This pulley goes on the customer's own motor and drives an actuator's screw through a toothed belt. Datum: the motor's mounting face, measured along the shaft.
- Shaft 14 mm, with a 5 mm key whose top is 9 mm from the axis.
- AT5 belt, 16 mm wide, running from 15.2 to 31.2 mm. The other pulley has 22 teeth and flanges; both turn at the same speed.
- Fixed on the shaft, it passes through a 73 mm opening.
- The belt is slipped on from the shaft's free end, with the motor in place.
- Torque up to 5 N m; belt pull up to 286 N.
- It must not creep along the shaft, and the customer fixes it with a hex key.
- Keep the first 3 mm free for the motor's pilot, and end before 40 mm.
- 250 a year.

Equal speed means 22 teeth here too. Toothed aluminium bar saves cutting them; it is sawn, then bored true to the teeth and black anodised against belt wear.

The belt must slip over the free end, so there are no flanges. The other pulley guides it, and the teeth here are 21 mm wide, 2.5 mm more than the belt on each side, for a pulley set slightly off.

The key carries the torque: 5 N m at 7 mm radius is 714 N. A clamp only has to stop creep. It sits on a 31 mm hub, 9 mm long, on the motor's side, out of the belt's way. A cross slit and a lengthwise slit, each 1 mm, free half the hub as a jaw, and one M3 x 12 screw closes it without distorting the teeth. The screw's head lies in a recess open to the rim.

CAD program (CadQuery, mm):

```python
"""Motor pulley. Keyed and clamped on the motor's shaft; a cross slit frees one half of the hub as a jaw.
z = 0 is the free end, 33.7 from the motor's mounting face; z runs toward the motor."""

import math
import cadquery as cq

CLEARANCE = {3: 3.4, 4: 4.5, 5: 5.5, 6: 6.6}
EDGE, FINE_EDGE = 0.5, 0.3  # lead-ins and broken edges
TEETH = 22
PULLEY_D = 33.8
GAP_ROOT_D, GAP_ROOT_W, GAP_TOP_W = 31.3, 2.7, 3.85
MOTOR_SHAFT_D, MOTOR_KEY_W, MOTOR_KEYWAY_TO = 14, 5, 9.3  # NEMA 34 shaft with a DIN 6885 key; 12.7 and 15.875 are bored to order
MOTOR_PULLEY_W, HUB_D, HUB_L, SLIT_W = 21, 31, 9, 1
CLAMP_THREAD = 3
CLAMP_Y = 11
CLAMP_SEAT = 3.5
CLAMP_SEAT_W = 6
MOTOR_PULLEY_L = MOTOR_PULLEY_W + HUB_L
CLAMP_Z = MOTOR_PULLEY_L - (HUB_L - SLIT_W) / 2


def beside(x, z, y=0):
    """A plane that looks sideways, away from the axis; its x runs along the shaft, toward the motor."""
    return cq.Plane(origin=(x, y, z), xDir=(0, 0, 1), normal=(math.copysign(1, x), 0, 0))


def half_section(*outline):
    """The half section of a round piece, from (diameter, z) corners."""
    return cq.Workplane("XZ").polyline([(d / 2, z) for d, z in outline]).close()


def tooth_gaps(width):
    """The AT5 gaps round a pulley."""
    root, top = GAP_ROOT_D / 2, PULLEY_D / 2
    gap = (
        cq.Workplane("XY")
        .polyline([(root, -GAP_ROOT_W / 2), (top, -GAP_TOP_W / 2), (top, GAP_TOP_W / 2), (root, GAP_ROOT_W / 2)])
        .close()
        .extrude(width)
        .val()
    )
    return cq.Workplane("XY").polarArray(0, 0, 360, TEETH).eachpoint(lambda loc: gap.moved(loc))


def clamp_seat(plane):
    """The recess for the clamp screw's head, open toward the rim."""
    return cq.Workplane(plane).center(0, CLAMP_SEAT_W).slot2D(3 * CLAMP_SEAT_W, CLAMP_SEAT_W, 90).extrude(HUB_D / 2)


width, length = MOTOR_PULLEY_W, MOTOR_PULLEY_L
seat = beside(-CLAMP_SEAT, CLAMP_Z, CLAMP_Y)

pulley = (
    half_section((MOTOR_SHAFT_D + 2 * FINE_EDGE, 0), (PULLEY_D - 2 * EDGE, 0), (PULLEY_D, EDGE), (PULLEY_D, width - FINE_EDGE),
                 (PULLEY_D - 2 * FINE_EDGE, width), (HUB_D, width), (HUB_D, length - FINE_EDGE), (HUB_D - 2 * FINE_EDGE, length),
                 (MOTOR_SHAFT_D + 2 * EDGE, length), (MOTOR_SHAFT_D, length - EDGE), (MOTOR_SHAFT_D, FINE_EDGE))
    .revolve(360, (0, 0), (0, 1))
    .cut(tooth_gaps(width))
    .cut(cq.Workplane("XY").box(MOTOR_KEYWAY_TO, MOTOR_KEY_W, length, centered=(False, True, False)))
)

slit = cq.Workplane("XY", origin=(SLIT_W / 2 - HUB_D, 0, width)).box(HUB_D, 2 * HUB_D, SLIT_W, centered=(False, True, False))
cross_slit = cq.Workplane("XY", origin=(-SLIT_W / 2, 0, width)).box(SLIT_W, HUB_D, HUB_L, centered=False)
pulley = pulley.cut(slit).cut(cross_slit)

pulley = (
    pulley.cut(clamp_seat(seat))
    .cut(cq.Workplane(seat).circle(CLEARANCE[CLAMP_THREAD] / 2).extrude(-CLAMP_SEAT))
    .cut(cq.Workplane(seat).circle(CLAMP_THREAD / 2).extrude(-HUB_D))
)

result = pulley
```
